This piece roofs the chamber in which a roller brush throws litter up and back into a hopper. Positions are (x rearward, z above ground) in mm; y is measured from the middle.

1. It spans the 644 between two steel side plates.
2. The roller is 280 in diameter and 610 long. Its highest position is (766, 185), and it only sinks from there. Its tips run at 7.3 m/s and throw stones.
3. A gear motor, 92 in diameter, lies above the chamber at (580, 285), from y 87 to 322.
4. Litter leaves through an opening from z 215 to 391 in a wall whose front face is x 925.
5. A rubber flap hangs across the front, its rear face at x 546.5. Five M6 screws hold it from the front, at z 119 and y 0, ±140, ±280.
6. Wet grit is constant. 300 are needed a year.

Roller and motor leave 25 mm between them, and the roof has to pass through that gap. A single folded sheet does it: S235, 3.04 mm thick, with about 10 mm to the bristles and 8 mm to the motor.

From the front wall the sheet rises at 50°, then flattens to 18° and ends at z 396, just above the hopper's opening. Litter is led along the roof; only a 3.6 mm ledge is left above the opening. Three flat faces need only two bends, each with an inside radius of one thickness.

The front wall stands upright at x 548, so the flap hangs flat against it. Five 8.7 mm holes take press-in M6 nuts, because nobody can hold a loose nut inside the chamber.

The sheet is as wide as the gap between the side plates, and is welded to them along its edges, save for the front wall's lowest 20 mm, which reach below the plates' lower edge. That closes the chamber and ties the plates together.

The part in FreeCAD (millimetres):

```python
"""Chamber hood."""

import math
import FreeCAD as App
import Part
from FreeCAD import Vector

X, Y = Vector(1, 0, 0), Vector(0, 1, 0)
SHEET = 3.04
CLINCH_HOLE = 8.7


def outline(corners):
    """A face through corners, each a point and the radius that rounds it (0 for a sharp one)."""
    edges, reached = [], []
    for k, (p, radius) in enumerate(corners):
        if not radius:
            reached.append((p, p, None))
            continue
        back = (corners[k - 1][0] - p).normalize()
        on = (corners[(k + 1) % len(corners)][0] - p).normalize()
        half = back.getAngle(on) / 2
        leg = radius / math.tan(half)
        crown = p + (back + on).normalize() * (radius / math.sin(half) - radius)
        start, end = p + back * leg, p + on * leg
        reached.append((start, end, Part.Arc(start, crown, end).toShape()))
    for k, (start, end, arc) in enumerate(reached):
        if arc:
            edges.append(arc)
        edges.append(Part.LineSegment(end, reached[(k + 1) % len(reached)][0]).toShape())
    return Part.Face(Part.Wire(edges))


def strip(line, thick):
    """The section of a bent sheet whose middle runs along line, in (x, z). Its inside radii are one thickness."""
    line, left, right = [Vector(x, 0, z) for x, z in line], [], []
    normal = Y * -1
    for k, p in enumerate(line):
        before = (p - line[k - 1] if k else line[1] - p).normalize()
        after = (line[k + 1] - p).normalize() if k < len(line) - 1 else before
        turn = before.cross(after).dot(normal)
        out = (normal.cross(before) + normal.cross(after)) * (thick / 2 / (1 + before.dot(after)))
        for side, way in ((left, 1), (right, -1)):
            radius = 0
            if abs(turn) > 1e-9:
                radius = thick if turn * way > 0 else 2 * thick
            side.append((p + out * way, radius))
    return outline(left + right[::-1])


def bent(line, thick, start, end):
    """A sheet bent along a line in (x, z), as wide as from start to end along y."""
    return strip(line, thick).translated(Y * start).extrude(Y * (end - start))


SIDE_IN = 322
HOOD_LINE = [(548, 105), (548, 161), (680, 318), (924.5, 396)]
FLAP_Z = 119
FLAP_SCREWS = [(y, FLAP_Z) for y in range(-280, 281, 140)]

cowl = bent(HOOD_LINE, SHEET, -SIDE_IN, SIDE_IN)
cowl = cowl.cut([Part.makeCylinder(CLINCH_HOLE / 2, 10, Vector(HOOD_LINE[0][0] - 5, y, z), X)
                 for y, z in FLAP_SCREWS])

result = cowl
Part.show(result)
```
